On a folding compass this part extends the lid: shut, it shields the folded prism; opened flat, its end rests on the map and marks the line of sight. Distances count from the compass axis and heights from the lid's outer face: two 1.5 mm rivets sit at 22 mm, 8 mm apart, the lid's window ends at 17.3 mm and its edge is at 26.9 mm. The prism is 14 mm wide and lies between 33 and 47 mm, its hinge at 31.8 mm reaching up to 2.7 mm below the face with the focus slide down, and up to 3 mm higher with it raised; the open lid stops where a tip at 42 to 43 mm must stand about 1.8 mm proud to meet the map. A hand may press 50 N on the tip, away from the lid, and 1,500 are needed a year.

Pressing on the tip tries to peel the part off the lid, so the row of rivet holes governs. The section there is 13.6 mm less two 1.7 mm holes, in 1.52 mm sheet. With 50 N at 20.6 mm it sees about 260 MPa, which asks for hard-rolled C260 brass.

It is cut by laser, bent and blackened. From its root at 19 mm, clear of the window, it lies flat on the lid, dips 10° beyond the edge, rises 22° and ends level. The rise brings the top of the tip to 1.7 mm above the lid's face, within about 0.1 mm of the map. With the focus slide down, the dip still clears the prism's hinge by almost 2 mm. With the slide fully up, the dip meets the hinge and pushes the slide down by just over 1 mm as the lid shuts; only a spring washer's friction, which a finger overcomes in focusing, holds the slide up.

The tip lies at 42.6 mm, so the last 4.5 mm of the prism stay uncovered; that is the price of a short lever. A small vee in the rounded end marks the sight line.

CAD program (CadQuery, mm):

```python
"""Tongue."""

import math

import cadquery as cq

PLAY = 0.1
EDGE = 0.3  # chamfers and broken edges
LID_H = 7.2
TONGUE_W, TONGUE_T, TONGUE_BEND, TONGUE_ROOT, TONGUE_CROWN, TONGUE_NOTCH = 13.6, 1.52, 1.3, 19, 0.8, 1
TONGUE_LEGS = [(8, 0), (5.3, -10), (3, 22), (7.6, 0)]  # length, slope
TONGUE_RIVET_R, TONGUE_RIVET_PITCH, TONGUE_RIVET_D = 22, 8, 1.5


def strip_side(start, legs, thickness, bend):
    """The side view of a bent strip whose first and last legs are level, the first on z = 0."""
    radius = bend + thickness / 2
    x, z = start, thickness / 2
    top, bottom = [], []  # start, middle and end of the arc at each bend
    for (length, slope), (_, following) in zip(legs, legs[1:]):
        x += length * math.cos(math.radians(slope))
        z += length * math.sin(math.radians(slope))
        turn = math.copysign(1, following - slope)
        middle = (slope + following) / 2
        reach = turn * radius / math.cos(math.radians(following - slope) / 2)
        cx = x - reach * math.sin(math.radians(middle))
        cz = z + reach * math.cos(math.radians(middle))
        for arcs, offset in ((top, thickness / 2), (bottom, -thickness / 2)):
            r = turn * radius - offset
            arcs.append([
                (cx + r * math.sin(math.radians(a)), cz - r * math.cos(math.radians(a)))
                for a in (slope, middle, following)
            ])
    x += legs[-1][0]

    side = cq.Workplane("XZ").moveTo(start, 0).lineTo(start, thickness)
    for first, middle, last in top:
        side = side.lineTo(*first).threePointArc(middle, last)
    side = side.lineTo(x, z + thickness / 2).lineTo(x, z - thickness / 2)
    for first, middle, last in reversed(bottom):
        side = side.lineTo(*last).threePointArc(middle, first)
    return side.close(), x


def tongue_plan(tip):
    half = TONGUE_W / 2
    plan = (
        cq.Workplane("XY")
        .moveTo(TONGUE_ROOT, -half)
        .lineTo(tip - TONGUE_CROWN, -half)
        .threePointArc((tip, 0), (tip - TONGUE_CROWN, half))
        .lineTo(TONGUE_ROOT, half)
        .close()
        .extrude(LID_H, both=True)
        .edges("|Z")
        .fillet(2 * EDGE)
    )
    notch_half = TONGUE_NOTCH * math.sqrt(3) / 2
    notch = (
        cq.Workplane("XY")
        .polyline([
            (tip - TONGUE_NOTCH, 0),
            (tip + TONGUE_NOTCH / 2, -notch_half),
            (tip + TONGUE_NOTCH / 2, notch_half),
        ])
        .close()
        .extrude(LID_H, both=True)
    )
    rivets = (
        cq.Workplane("XY")
        .center(TONGUE_RIVET_R, 0)
        .rarray(1, TONGUE_RIVET_PITCH, 1, 2)
        .circle(TONGUE_RIVET_D / 2 + PLAY)
        .extrude(LID_H, both=True)
    )
    return plan.cut(notch).cut(rivets)


side, tip = strip_side(TONGUE_ROOT, TONGUE_LEGS, TONGUE_T, TONGUE_BEND)
result = tongue_plan(tip).intersect(side.extrude(TONGUE_W, both=True))
```
